A level arm holds a joystick in front of a wheelchair user. Its main member runs from a tilting knuckle to the joystick's clamp.

Positions are measured from the knuckle's shoulder.

- Knuckle: a 22 mm shoulder with a spigot 18.8 mm across and 25 mm long.
- Clamp: a 22.1 mm bore, 24 mm wide, centred at 305 mm. Its 5 mm hand screw comes in level from one side and must keep the joystick from rolling or sliding.
- Load: 150 N in any direction at the clamp.
- The outer end is closed by a push-in plug and must not stick out more than 20 mm past the clamp.
- It is touched daily and wiped with a damp cloth.

Five arms are built a year.

The clamp's bore and the knuckle's spigot fit a 22 × 1.5 mm tube, with 0.1 mm all round the spigot for adhesive. The tube is sawn to 321 mm, which leaves 4 mm beyond the clamp before the plug.

Bending is worst where the spigot ends: 150 N × 280 mm = 42 N m, and 42,000 ÷ 464 mm³ = 91 MPa. Drawn 7075-T6 takes that with a large margin, and the tube bends about 3 mm at the clamp. Black anodising suits daily handling.

One detail stops the joystick from rolling. A screw that only presses on the outside can slip, so I drill a 5.1 mm hole through the near wall at 305 mm. The screw passes through it and presses on the far wall from inside. It then locks by its shape as well as by friction. The far wall stays whole.

The model, in OpenSCAD:

```openscad
// Arm tube.

$fn = 96;

ARM_TUBE = [22, 1.5, 321];  // diameter, wall, length
KNUCKLE_NECK_L = 26;
STICK_REACH = 331;
CLAMP_BOLT_HOLE = 5.1;
eps = 0.01;

module make_tube(d, wall, length) {
    difference() {
        cylinder(d = d, h = length);
        translate([0, 0, -eps])
            cylinder(r = d / 2 - wall, h = length + 2 * eps);
    }
}

difference() {
    make_tube(ARM_TUBE[0], ARM_TUBE[1], ARM_TUBE[2]);

    // clamp bolt hole, through the +y wall only
    translate([0, 0, STICK_REACH - KNUCKLE_NECK_L])
        rotate([-90, 0, 0])
            cylinder(d = CLAMP_BOLT_HOLE, h = ARM_TUBE[0] / 2 + eps);
}
```
